Four rods hold a clamp's air cylinder together and fasten it to the steel housing. From the housing's face, the cylinder is 136 mm long. The rods pass through 6.75 mm holes in its two end caps.

In the housing each rod finds a 1/4-28 thread, 12.5 mm deep. Behind the rear cap it takes a 1/4-28 nut, 7.1 mm thick, which is locked on first so that rod and nut are driven as one bolt, at 4 N m. That gives about 3.2 kN a rod. Air at 9 bar proof tries to part the joint with some 540 N a rod. The rods run in the open beside the cylinder, among spatter. With 2,000 clamps a year we need 8,000.

At 8,000 a year the thread decides how the rod is made. Rolling wastes no metal and is quick, but it needs a blank of the thread's pitch diameter. So the rod is drawn C45 wire, cut to length, rolled at both ends to 6.35 mm and blackened. The wire is 5.7 mm thick: the pitch diameter of 1/4-28 is 5.76 mm, and 5.65 to 5.74 mm on a class 2A rod, so 5.8 mm wire would roll oversize and bind in housing and nut.

It is 154.5 mm long: 11 mm in the housing, 136 mm through the cylinder and 7.5 mm for the nut. The 11 mm stops short of the thread's 12.5 mm, so the nut seats before the rod bottoms. Both threads are 13 mm long, which makes the rod the same either way round.

The preload of 3.2 kN is six times the air's share, so the joint stays shut. In the thread's core, about 21.6 mm², it makes some 150 MPa, which drawn C45 carries easily.

The model, in FreeCAD:

```python
"""Tie rod. z runs from its end in the housing, 11 mm inside the housing's face, towards the nut."""

import FreeCAD as App
import Part
from FreeCAD import Vector

TIE_THREAD = (6.35, 0.907)  # 1/4-28 UNF
LEAD_IN = 0.5
CYLINDER_L = 136
TIE_D = 5.7  # the blank for rolling: the thread's pitch diameter, class 2A
TIE_OUT = 7.5
TIE_IN, TIE_THREAD_L = 11, 13
TIE_L = TIE_IN + CYLINDER_L + TIE_OUT


def turned(section):
    """The solid of a half section [(radius, z), ...] about z."""
    points = [Vector(r, 0, z) for r, z in section]
    face = Part.Face(Part.makePolygon(points + points[:1]))
    return face.revolve(Vector(0, 0, 0), Vector(0, 0, 1), 360)


shank, thread = TIE_D / 2, TIE_THREAD[0] / 2
rod = turned([(0, 0), (thread - LEAD_IN, 0), (thread, LEAD_IN), (thread, TIE_THREAD_L), (shank, TIE_THREAD_L), (shank, TIE_L - TIE_THREAD_L), (thread, TIE_L - TIE_THREAD_L),
              (thread, TIE_L - LEAD_IN), (thread - LEAD_IN, TIE_L), (0, TIE_L)])

result = rod
Part.show(result)
```
